Hold an air-speed probe on the leading edge of a drone's foam fin, level with the direction of flight and in clean air. The probe is a 4 mm tube, 42 mm long, with a hub of 6 mm diameter and 6 mm length behind it and two hose barbs side by side; its tip must stand 39 mm ahead of the leading edge. From the point where the probe's axis crosses that edge, a notch through the fin reaches about 35 mm back, from 6 to 11 mm below the axis to 29 mm above it, in a section about 15 mm thick, and two 2.5 mm hoses leave through a groove in the port side, starting 29 mm back and 8 mm up; 150 a year, out in rain and dust.

The probe must point straight, and its hoses must be fitted before it disappears into the fin. So the tube goes in from behind with the hoses already on, and slides forward until its hub meets a shoulder. The front bore is 4.3 mm and the rear one 6.3 mm, which leaves 0.3 mm for glue.

Outside, the piece completes the fin's own section, so the notch vanishes. A slim cone grows out ahead of the leading edge and tapers to 6.4 mm in diameter. It supports the tube further forward and leaves its last 26 mm free.

A slanting 5.8 mm passage leads both hoses from the barbs to the groove in the port side. Alone, it would be out of reach for hoses that are already on the tube: a web 8 mm long, and 4 mm thick at the rear face, would part the passage from the rear bore, and the 6 mm hub leaves no room in that bore for hoses threaded beforehand. So a slot 3 mm wide opens this web from the rear face, from bore to passage, and the hoses are laid across one after the other once the tube is home. One hose's width is enough, and leaves over 2 mm of wall between the slot and the port skin. Crossing bores inside a curved skin are awkward to mould or mill, so I sinter the holder in PA12.

The part in build123d (millimetres):

```python
"""Pitot holder. The tube goes in from behind, with its hoses on, as far as its hub.

In the aircraft's frame: x points forward, y to port and z up. The probe's axis crosses the fin's leading edge at about x = -507, y = 0, z = 309.
"""

import math
from bisect import bisect
from functools import cache
from build123d import *

FIT = 0.3
CLARK_X = (0, 1.25, 2.5, 5, 10, 15, 20, 30, 40, 50, 60, 70, 80, 90, 100)  # Clark Y, in per cent of the chord
CLARK_TOP = (3.5, 5.45, 6.5, 7.9, 9.6, 10.68, 11.36, 11.7, 11.4, 10.52, 9.15, 7.35, 5.22, 2.8, 0)
CLARK_UNDER = (3.5, 1.93, 1.47, 0.93, 0.42, 0.15, 0.03, 0, 0, 0, 0, 0, 0, 0, 0)
TRAILING_EDGE = 3.6
BODY_ROWS = [(-615, 9, 51, 147, 4, 4), (-520, 22, 35, 161, 3.6, 3.8), (-420, 37, 15, 171, 3.2, 3.6), (-330, 56, 2, 173, 3, 3.6), (-200, 77, -8, 170, 3, 3.6), (-60, 91, -15, 166, 3, 3.6), (80, 94, -25, 160, 3, 3.6),
             (200, 93, -41, 148, 3, 3.6), (300, 90, -48, 121, 3, 3.6), (400, 75, -50, 78, 2.6, 3), (460, 54, -47, 44, 2.3, 2.5), (490, 38, -40, 20, 2.2, 2.2)]
WAIST = 0.45  # height of the widest line
FIN_ROWS = [(140, -372, -611, 17), (172, -390, -614, 19), (245, -449, -626, 18.5), (305, -503, -644, 15), (345, -545, -659, 12), (380, -588, -671, 9), (395, -622, -672, 6), (401, -643, -667, 4)]
FIN_GROOVES = {"lead": (2.4, 2.4), "hose": (2.8, 5.4)}
FIN_WIRES = {"lead": [(-503, 206), (-499, 199), (-491, 198), (-479, 203), (-467, 200), (-460, 186)], "hose": [(-536, 317), (-547, 322), (-556, 319), (-560, 308), (-547, 250), (-535, 205), (-524, 182), (-515, 170)]}  # x, z
PITOT_Z, PITOT_X, PITOT_D, PITOT_HUB = 309, (-468, -510), 4, (6, 6)  # x of the tip and of the hub
HOSE_D = 2.5
BARB = (2, 4)
PITOT_NOTCH = [(-485, 297), (-543, 303), (-540, 338), (-485, 338)]


def row_at(rows, s):
    """The row at s, on curves that pass through the given rows and never overshoot them."""
    steps = [b[0] - a[0] for a, b in zip(rows, rows[1:])]
    rates = [[(v - u) / h for u, v in zip(a, b)] for a, b, h in zip(rows, rows[1:], steps)]
    slopes = [rates[0], *([2 * p * q / (p + q) if p * q > 0 else 0 for p, q in zip(a, b)] for a, b in zip(rates, rates[1:])), rates[-1]]
    k = max(0, min(bisect([r[0] for r in rows], s) - 1, len(steps) - 1))
    t, h = (s - rows[k][0]) / steps[k], steps[k]
    return [(1 + 2 * t) * (1 - t) ** 2 * a + t * (1 - t) ** 2 * h * p + t * t * (3 - 2 * t) * b + t * t * (t - 1) * h * q for a, b, p, q in zip(rows[k], rows[k + 1], slopes[k], slopes[k + 1])]


def even(rows, count):
    return [row_at(rows, rows[0][0] + i * (rows[-1][0] - rows[0][0]) / (count - 1)) for i in range(count)]


def clark(share):
    """Upper and lower ordinate at that share of the chord, as shares of the thickness."""
    _, top, under = row_at([(math.sqrt(u / 100), t, b) for u, t, b in zip(CLARK_X, CLARK_TOP, CLARK_UNDER)], math.sqrt(share))
    return top / max(CLARK_TOP), under / max(CLARK_TOP)


def fin_half(row, x):
    """Half the thickness of a fin section at x."""
    _, nose, tail, thick = row
    u = min(max((x - nose) / (tail - nose), 0), 1)
    top, under = clark(u)
    return (thick * (top - under) + TRAILING_EDGE * u ** 3) / 2


def body_side(x, z):
    """Half the width of the fuselage at x and z."""
    _, half, bottom, top, n_top, n_bottom = row_at(BODY_ROWS, x)
    mid = bottom + WAIST * (top - bottom)
    high, n = (top - mid, n_top) if z > mid else (bottom - mid, n_bottom)
    return half * max(1 - ((z - mid) / high) ** n, 0) ** (1 / n)


def fin_side(x, z):
    return max(fin_half(row_at(FIN_ROWS, z), x), body_side(x, z))


def facing(point, direction):
    """A place whose z axis points that way."""
    return Location(Plane(point, z_dir=direction))


def fin_wire(name):
    points = FIN_WIRES[name]
    run = [sum(math.dist(a, b) for a, b in zip(points[:k], points[1:k + 1])) for k in range(len(points))]
    return [Vector(x, fin_side(x, z), z) for _, x, z in even([(s, *p) for s, p in zip(run, points)], int(run[-1] / 4))]


def foil(upper, lower):
    """A closed section from two runs of points, each from the nose to the blunt trailing edge."""
    roots = [math.sqrt(u) for u in CLARK_X]
    return Wire([Edge.make_spline(upper[:0:-1] + lower, parameters=[-r for r in roots[:0:-1]] + roots), Edge.make_line(lower[-1], upper[-1])])


def fin_section(row):
    xs = [row[1] + (row[2] - row[1]) * u / 100 for u in CLARK_X]
    return foil(*([(x, side * fin_half(row, x), row[0]) for x in xs] for side in (1, -1)))


@cache
def fin_skin():
    return Solid.make_loft([fin_section(r) for r in even(FIN_ROWS, 20)])


def peg(d, start, direction, length):
    return Solid.make_cylinder(d / 2, length, Plane(start, z_dir=direction))


def side_prism(points, y0, y1):
    """An outline in x and z, drawn out across the aircraft."""
    return Solid.extrude(Face(Wire.make_polygon([(x, y0, z) for x, z in points])), (0, y1 - y0, 0))


def wire_groove(path, inward, width, depths):
    sections, inward = [], Vector(inward)
    for before, p, after, depth in zip([path[0], *path], path, [*path[1:], path[-1]], depths):
        across = (after - before).cross(inward).normalized() * width / 2
        sections.append(Wire.make_polygon([p + across * s + inward * d for s, d in ((1, depth), (-1, depth), (-1, -5), (1, -5))]))
    return Solid.make_loft(sections)


def fin_groove(name):
    path, (width, depth) = fin_wire(name), FIN_GROOVES[name]
    return wire_groove(path, (0, -1, 0), width, [depth] * len(path))


(tip, hub), (hub_d, hub_length) = PITOT_X, PITOT_HUB
barbs = Vector(hub - hub_length - BARB[1], 0, PITOT_Z)
fork, slant = barbs + (-2, 0, 0), fin_wire("hose")[1] - Vector(0, HOSE_D, 0) - barbs  # where the hoses' passage leaves the bore, and its direction
end, across = fork + slant.normalized() * 26, slant.cross(Vector(1, 0, 0)).normalized() * (HOSE_D + 0.5) / 2  # across: half the width of the slot between them
slot = [p - across for p in (fork, end, Vector(end.X, 0, PITOT_Z))]
with BuildPart() as part:
    add(fin_skin())
    add(side_prism(PITOT_NOTCH, -20, 20), mode=Mode.INTERSECT)
    with Locations(facing((tip - 26, 0, PITOT_Z), (-1, 0, 0))):
        Cone(3.2, 5, 26, align=(Align.CENTER, Align.CENTER, Align.MIN))
    add([peg(PITOT_D + FIT, (tip, 0, PITOT_Z), (-1, 0, 0), tip - hub), peg(hub_d + FIT, (hub, 0, PITOT_Z), (-1, 0, 0), 40)], mode=Mode.SUBTRACT)
    add(peg(2 * HOSE_D + 0.8, fork, slant, 26), mode=Mode.SUBTRACT)  # way of the hoses
    add(Solid.extrude(Face(Wire.make_polygon(slot)), across * 2), mode=Mode.SUBTRACT)  # through it they cross from the bore, one after the other
    add(fin_groove("hose"), mode=Mode.SUBTRACT)

result = part.part
```
